A servo inside a drone's tail tilts the whole tailplane by pushing a rod. This lever turns the rod's push into rotation of the tailplane's cross tube.

- Tube: 12 mm outside, 1.5 mm wall, with a 3.1 mm hole through one wall for an M3 screw.
- Rod pin: a 3 mm shoulder screw with M2 thread, 40 mm from the tube's axis, on the lever's right face. The arm points straight ahead at neutral.
- The M3 screw is driven from directly behind while the arm stands 20° above neutral.
- Fixed stops 22.8 mm above and below the axis must catch the arm's end at 28° each way.
- Rod force: up to 200 N, both ways. Any play or spring invites flutter.
- 40 a year.

Play is the enemy here, so the lever must not depend on friction alone. An M3 screw in its hub passes through the tube's near wall and bears on the far one. It keys the lever and presses the tube against the 12.05 mm bore.

The screw alone isn't enough. It has 0.1 mm of play in the tube's 3.1 mm hole, and only its grip takes that up. A stainless M3 screw yields at about 2.3 kN, so it grips with at most 0.15 × 2.3 kN × (6 + 4.5) mm = 3.6 N m, while the rod brings 200 N × 40 mm = 8 N m. Beyond its grip the lever would rock about 1° on the tube, or 0.7 mm at the pin. So the full 10 mm of the bore is also bonded to the tube at assembly, with retaining compound and its activator on degreased faces: 8 N m loads that bond with only 3.5 MPa. The tube is slid in until its middle stands just beside the lever, degreased and wetted there, and pushed home, which keeps the compound out of the tail's bearings. The screw is tightened before the compound sets. Heat that frees the bond would melt the plastic tail, so lever and tube stay in it for good.

The screw enters at a flat 10 mm from the axis, with 4 mm of thread. The flat stands 20° off the arm's line, so the screw faces the driver when the arm is 20° up.

The lever is 10 mm thick and tapers from an 11 mm hub radius to 4 mm at the pin. Near the hub, 200 N × 28 mm gives only about 10 MPa, so it hardly bends. The 4 mm end also sets the stop: 40 × sin 28° + 4 = 22.8 mm. 6061 is milled in two set-ups, tapped in a jig and anodised.

The part in CadQuery (millimetres):

```python
"""Tailplane crank, drawn with its arm 20° above neutral. About the cross tube (the joiner) on z, which points right; x points aft and y down.

A screw in the flat passes one wall of the tube and bears on the other. The whole bore is also bonded to the tube, with retaining compound."""

from math import acos, cos, degrees, radians, sin
import cadquery as cq

STAB_ANGLE = 20
STAB_JOINER = (12, 1.5, 820)
CRANK_ARM = 40
CRANK_T = 10
CRANK_R = 10
CRANK_END_R = 4


def polar(r, angle):
    return r * cos(radians(angle)), r * sin(radians(angle))


PITCH = {2: 0.4, 3: 0.5}


def tapped(at, along, m, length, through=False):
    """A tapped hole in the xz plane, as the drill leaves it, with its point."""
    p = PITCH[m]
    r, depth = (m - p) / 2, length + 3 * p + 0.3 * m
    tap_depth = length + 2 * p * through
    return (
        cq.Workplane(cq.Plane(origin=at, xDir=along, normal=(0, 1, 0)))
        .polyline([(-0.5, 0), (-0.5, m / 2), (tap_depth, m / 2), (tap_depth, r), (depth - 0.6 * r, r), (depth, 0)])
        .close()
        .revolve(360, (0, 0, 0), (1, 0, 0))
    )


CRANK_PIN = polar(CRANK_ARM, 180 + STAB_ANGLE)
CRANK_BORE = STAB_JOINER[0] + 0.05
HUB_R = CRANK_R + 1

# The arm's sides are tangent to the hub and to the end
ARM_ANGLE = 180 + STAB_ANGLE
TANGENT = degrees(acos((HUB_R - CRANK_END_R) / CRANK_ARM))


def end_point(angle):
    x, y = polar(CRANK_END_R, angle)
    return CRANK_PIN[0] + x, CRANK_PIN[1] + y


crank = (
    cq.Workplane("XY")
    .moveTo(*polar(HUB_R, ARM_ANGLE + TANGENT))
    .threePointArc(polar(HUB_R, STAB_ANGLE), polar(HUB_R, ARM_ANGLE - TANGENT))
    .lineTo(*end_point(ARM_ANGLE - TANGENT))
    .threePointArc(end_point(ARM_ANGLE), end_point(ARM_ANGLE + TANGENT))
    .close()
    .extrude(CRANK_T / 2, both=True)
    .cut(cq.Workplane("XY").box(10, 20, 2 * CRANK_T).translate((CRANK_R + 5, 0, 0)))
    .cut(cq.Workplane("XY").circle(CRANK_BORE / 2).extrude(CRANK_T, both=True))
    .cut(tapped((CRANK_R, 0, 0), (-1, 0, 0), 3, 5, through=True))
    .cut(tapped((*CRANK_PIN, CRANK_T / 2), (0, 0, -1), 2, 4.5))
)

result = crank
```
